In our servo the second wheel has to turn round a fixed post, because its pin stands in the top of that post. With z = 0 at the wheel's underside, the post is 5.4 mm across and ends at z 1.8.

A steel pinion of 11 teeth drives it: module 0.2, 20°, shift +0.35, 5.8 mm away, up to z 0.8. The reduction is 47:11. Directly above that pinion is another, 3.5 mm across, from z 0.8 up. The wheel carries its own steel pinion, which stands on the post: 12 teeth, module 0.2, shift +0.3, ground down to 2.6 mm across from z 1.8 to 2.6.

A lower wheel ends at z −0.2, a higher one starts at z 3.05, and the side walls are 5 mm from the axis. It runs greased at 1,560 rpm, with 69 mN m at stall. 10,000 a year.

The post forces the shape of a hat: teeth on the brim, the pinion in the crown, and a hollow between. The hollow is 5.8 mm across, 0.2 mm clear of the post all round. Its roof is 0.1 mm above the post, so the hard pinion rubs there and the wheel doesn't.

The 47 teeth are shifted by −0.35, which balances the driver's +0.35 at 5.8 mm centres and keeps the tips to 9.66 mm, 0.17 mm from the walls. The brim is 0.6 mm thick and so stays under the pinion above. The crown is 7 mm across and passes beside it.

At stall a tooth takes 69 mN m / 4.7 mm = 14.7 N, and its root 6 x 14.7 x 0.25 / (0.6 x 0.36²) = 284 MPa. Hard-drawn phosphor bronze yields at 500. I turn the wheel from gear bar, hollow it, and broach a toothed hole that presses on the pinion.

The part in CadQuery (millimetres):

```python
"""Hat wheel."""

from math import acos, cos, pi, radians, sin, tan
import cadquery as cq


class Gear:
    def __init__(self, teeth, module, shift, tip, thinned, angle=20):
        self.teeth, self.module, self.shift = teeth, module, shift
        self.tip, self.thinned, self.angle = tip, thinned, angle


class Stub:
    def __init__(self, outside, pilot, length):
        self.outside, self.pilot, self.length = outside, pilot, length


HAT_WHEEL = Gear(47, 0.2, -0.35, 9.66, 0.02)
HAT_PINION = Gear(12, 0.2, 0.3, 2.92, 0.015)
ROOT_ROUND = 0.3  # height of the rounded root, in modules
PRESS = 0.02
HAT_STUB = Stub(2.6, 2.2, 0.8)
HAT_T = 0.6
HAT_H = 2.6
HAT_D = 7
HAT_CHAMFER = 0.4
HAT_ROOM_D = 5.8
HAT_ROOM_H = 1.9


def polar(r, angle):
    return r * cos(angle), r * sin(angle)


def root_d(gear):
    return gear.module * (gear.teeth - 2.5 + 2 * gear.shift)


def flank(gear, foot, outer):
    """Radius and half angle of a tooth at five points of its involute, from the foot's radius to the outer diameter."""
    pressure = radians(gear.angle)
    base = gear.module * gear.teeth / 2 * cos(pressure)
    half = (pi / 2 + 2 * gear.shift * tan(pressure) - gear.thinned / gear.module) / gear.teeth + tan(pressure) - pressure
    start = max(foot, base)
    radii = [start + (outer / 2 - start) * (k / 4) ** 1.5 for k in range(5)]
    return [(r, half - tan(acos(base / r)) + acos(base / r)) for r in radii]


def toothed(gear, inner=None, outer=None, root=ROOT_ROUND):
    """The outline of a spur gear with rounded roots, and one tooth on +x."""
    inner, outer, pitch = inner or root_d(gear), outer or gear.tip, 2 * pi / gear.teeth
    foot = inner / 2 + root * gear.module
    side = flank(gear, foot, outer)
    (start, wide), (tip, _) = side[0], side[-1]
    outline = cq.Workplane("XY").moveTo(*polar(foot, -wide))
    for middle in (k * pitch for k in range(gear.teeth)):
        rising = [polar(r, middle - a) for r, a in side]
        falling = [polar(r, middle + a) for r, a in reversed(side)]
        if start > foot + 1e-6:
            outline = outline.lineTo(*rising[0])
        outline = outline.spline(rising).threePointArc(polar(tip, middle), falling[0]).spline(falling)
        if start > foot + 1e-6:
            outline = outline.lineTo(*polar(foot, middle + wide))
        outline = outline.threePointArc(polar(inner / 2, middle + pitch / 2), polar(foot, middle + pitch - wide))
    return outline.close()


def stub_hole(pinion, stub):
    return toothed(pinion, stub.pilot, stub.outside - PRESS, root=0)


teeth, hole = toothed(HAT_WHEEL), stub_hole(HAT_PINION, HAT_STUB)
hat = cq.Workplane("XY").circle(HAT_D / 2).extrude(HAT_H).faces(">Z").edges().chamfer(HAT_CHAMFER)
room = cq.Workplane("XY").circle(HAT_ROOM_D / 2).extrude(HAT_ROOM_H)  # covers the post

result = teeth.extrude(HAT_T).union(hat).cut(room).cut(hole.extrude(HAT_H))
```
